This is the floor on which greasy machine parts stand while they turn in a hot spray cabinet. Jets from below must reach them through it. It lies on eight radial arms, 6 mm thick and 45° apart, their top edges level, with cross bars between them 250 and 470 mm from the axis. A round bearing cap of 140 mm diameter stands up in the middle; we'll set its height to your top face.

The basket's walls form an octagon. Their inner faces are 688 mm from the axis on the four long sides and 804 mm on the four corner sides. Loads go up to 600 kg and are set down by crane over the arms. Nothing smaller than 60 mm is washed loose. Water with alkaline detergent, up to 70 °C. 40 a year.

One lasered sheet gives mesh, rim and hub hole in a single cut, with no frame to weld round loose mesh. It is 3 mm stainless 304, for the hot detergent.

The openings are squares of 41.5 mm set on their corners, with 8 mm bars between them. About 70% of the meshed area is open to the jets, and a part at least 60 mm across can't drop through.

The outline fills the octagon up to the walls. A plain rim, 29 mm wide at its narrowest on the long sides, gives the walls an unbroken edge for welding. The middle is left plain too, round a 141 mm hole that clears the bearing cap by 0.5 mm all round.

The arms carry the load. The thin bars only span between supports, so a heavy part on small feet has to stand over an arm or a cross bar.

The part in CadQuery (millimetres):

```python
"""Basket floor."""

import math
import cadquery as cq

BASKET_HALF = 690
BASKET_SIDE = 900
BASKET_T = 2
BASKET_DIAGONAL = (BASKET_HALF + BASKET_SIDE / 2) / math.sqrt(2)
FLOOR_PITCH, FLOOR_BAR, BASKET_FLOOR = 70, 8, 3
HUB_D = 140

flat, diagonal, step = BASKET_HALF - BASKET_T, (BASKET_DIAGONAL - BASKET_T) * math.sqrt(2), FLOOR_PITCH / 2
corner = diagonal - flat
rim = [
    (flat, -corner), (flat, corner), (corner, flat), (-corner, flat),
    (-flat, corner), (-flat, -corner), (-corner, -flat), (corner, -flat),
]
count = int(flat / step) - 1
grid = [(i * step, j * step) for i in range(-count, count + 1) for j in range(-count, count + 1) if (i + j) % 2]
openings = [(x, y) for x, y in grid if HUB_D + step < abs(x) + abs(y) < diagonal - 1.5 * step]
reach = FLOOR_PITCH / 2 - FLOOR_BAR / math.sqrt(2)

floor = (
    cq.Workplane("XY")
    .polyline(rim).close()
    .pushPoints(openings).polygon(4, 2 * reach)
    .moveTo(0, 0).circle((HUB_D + 1) / 2)
    .extrude(BASKET_FLOOR)
)

result = floor
```
